Loose leads in a sewer camera's head must not get into the small gears that keep its picture upright, so 60 times a year we need a guard over them. On the mounting plate, measured from the large gear's axis, the gear is 41.6 mm across its tips and ends 3.5 mm above the plate, with a 22 mm magnet ring above it to 6.5 mm that must stay open to a sensor; the pinion, 28 mm to one side, is 17.6 mm across, and its 8 mm hub and shaft end reach 8.5 mm. M2.5 threads wait 26.5 mm out on the side away from the pinion, and 22.5 mm toward the pinion and 14.5 mm up; the room is 80 × 48 mm about the large gear's axis and 10 mm high, dry, and the guard carries no load beyond the leads' touch.

With no load, the guard only has to be thin and follow the gears closely. Two overlapping round pots cover gear and pinion with 0.7 mm of air and 1 mm of wall. They end 1.5 mm from the room's sides, so the fit leaves little choice of shape.

A 23.4 mm opening lets the magnet ring stand through. Round the pinion's hub and shaft a collar rises to 9 mm, 0.5 mm past the shaft's end, so a lead lying across the guard can't catch there. Two flat ears, 2 mm thick, take the screws.

Such thin, stepped walls would be slow to mill, and 60 a year don't pay for a mould. Sintered nylon needs neither tool nor supports, and it is soft to the leads and doesn't conduct.

CAD program (FreeCAD, mm):

```python
"""Gear guard."""

import FreeCAD as App
import Part
from FreeCAD import Vector

CLEARANCE = {1.6: 1.8, 2: 2.4, 2.5: 2.9, 3: 3.4, 4: 4.5, 5: 5.5, 6: 6.6, 8: 9}  # ISO 273 medium
LEVEL_MODULE, LEVEL_TEETH, LEVEL_PLATE_Y, LEVEL_PLATE_T, LEVEL_GEAR_Y, LEVEL_GEAR_WIDTH = 0.8, (20, 50), 12, 6, 18.5, 3
LEVEL_MOTOR_X = LEVEL_MODULE * sum(LEVEL_TEETH) / 2
N20_SHAFT = (3, 10)
N20_WALL = 1.5
LEVEL_PLATE_BACK = LEVEL_PLATE_Y + LEVEL_PLATE_T
LEVEL_MOTOR_Y = LEVEL_PLATE_BACK - N20_WALL
GUARD_GAP, GUARD_WALL, GUARD_EAR, GUARD_SCREWS = 0.7, 1, (7, 2), ((-26.5, 0), (22.5, 14.5))
ZOOM_MAGNET = (12.05, 22, 3)
LEVEL_PINION_HUB_D = 8


def make_ear(end):
    """A round-ended strip from the origin to a screw, with the screw's hole."""
    width, thickness = GUARD_EAR
    along = end / end.Length * (width / 2)
    side = Vector(-along.y, along.x, 0)
    outline = Part.Wire([
        Part.makeLine(side, end + side),
        Part.Arc(end + side, end + along, end - side).toShape(),
        Part.makeLine(end - side, -side),
        Part.makeLine(-side, side),
    ])
    ear = Part.Face(outline).extrude(Vector(0, 0, thickness))
    return ear.cut(Part.makeCylinder(CLEARANCE[2.5] / 2, thickness, end))


def make_gear_guard():
    """Shuts the levelling gears away from the head's leads; z = 0 is the levelling plate's back, y points down, and a collar stands round the pinion's set screw."""
    axes, tips = [Vector(0, 0, 0), Vector(LEVEL_MOTOR_X, 0, 0)], [LEVEL_MODULE * (teeth / 2 + 1) for teeth in reversed(LEVEL_TEETH)]
    room, collar = LEVEL_GEAR_Y + LEVEL_GEAR_WIDTH + GUARD_GAP - LEVEL_PLATE_BACK, LEVEL_MOTOR_Y + N20_SHAFT[1] + 0.5 - LEVEL_PLATE_BACK
    ears = [make_ear(Vector(x, -z, 0)) for x, z in GUARD_SCREWS]

    def gear_space(wall):
        cylinders = [Part.makeCylinder(tip + GUARD_GAP + wall, room + wall, at) for at, tip in zip(axes, tips)]
        cylinders.append(Part.makeCylinder(LEVEL_PINION_HUB_D / 2 + GUARD_GAP + wall, collar, axes[1]))
        return cylinders

    outside = gear_space(GUARD_WALL)
    guard = outside[0].multiFuse(outside[1:] + ears).removeSplitter()
    for space in gear_space(0):
        guard = guard.cut(space)
    guard = guard.cut(Part.makeCylinder(ZOOM_MAGNET[1] / 2 + GUARD_GAP, collar))
    return guard.removeSplitter()


result = make_gear_guard()
Part.show(result)
```
